Hold a hydraulic buffer at the end of an overhead aluminium rail. Vehicles hit it at up to 3 m/s, and it pushes back towards the rail's end with 3.6 kN.

The rail is an I section with a 10 mm web and 130 mm clear between its flanges. The web has 9 mm holes at 120 and 185 mm from the rail's end, 47 mm above and below its middle. The buffer's axis runs along the rail at the web's mid-height, 46.5 mm out from the web's face. Its body is 36 mm thick and passes through the mount towards the rail's end. Its flange rests 92.7 mm from the rail's end and has two M8 holes, 35 mm above and below the axis. A vehicle cover sweeps past 82 mm out from the web. We need 200 a year.

The job is a right angle between web and buffer, and steel angle comes that way. I saw 124 mm off a 127 x 76 x 12.7 mm section, which slips between the flanges with 3 mm to spare at each side. There is no weld to trust.

The short leg stands out 76 mm, 6 mm inside the passing cover. It has a 37 mm hole for the buffer's body and two tapped M8 holes. At its root the impact gives 3,600 × 33.8 / 3,330 = 37 MPa.

The long leg points away from the rail's end. The push tries to tip the stop over its heel, so the bolts belong as far from the heel as possible; they sit at 40 and 105 mm. The outer pair then pulls only about 0.7 kN each. All four holes are tapped through the leg, so the screws go in from the other side of the web without nuts.

CAD program (CadQuery, mm):

```python
"""End stop. A steel angle on the rail's web, built on its heel; the damper passes through its short leg"""

import cadquery as cq

BOTH = (-1, 1)
PLATE_13 = 12.7
PLATE_19 = 19.05
RAIL_H = 180
RAIL_WEB = 10
STOP_ANGLE = (127, 76.2, 124)
STOP_BOLTS = [(x, z) for x in (40, 105) for z in (-47, 47)]  # from the heel and the middle of the web
DAMPER_D = 36
DAMPER_BOLT = 35
YOKE_Y = 42
BUFFER_AT = (-YOKE_Y - PLATE_19 / 2, RAIL_H / 2)


(long, short, height), y = STOP_ANGLE, -BUFFER_AT[0] - RAIL_WEB / 2
stop = (
    cq.Workplane("XY")
    .polyline([(0, 0), (long, 0), (long, PLATE_13), (PLATE_13, PLATE_13), (PLATE_13, short), (0, short)])
    .close()
    .extrude(height / 2, both=True)
)
bolt_holes = cq.Workplane("XZ").pushPoints(STOP_BOLTS).circle(8 / 2).extrude(-PLATE_13)
damper_holes = (
    cq.Workplane("YZ")
    .pushPoints([(y, 0)])
    .circle((DAMPER_D + 1) / 2)
    .pushPoints([(y, z * DAMPER_BOLT) for z in BOTH])
    .circle(8 / 2)
    .extrude(PLATE_13)
)

result = stop.cut(bolt_holes).cut(damper_holes)
```
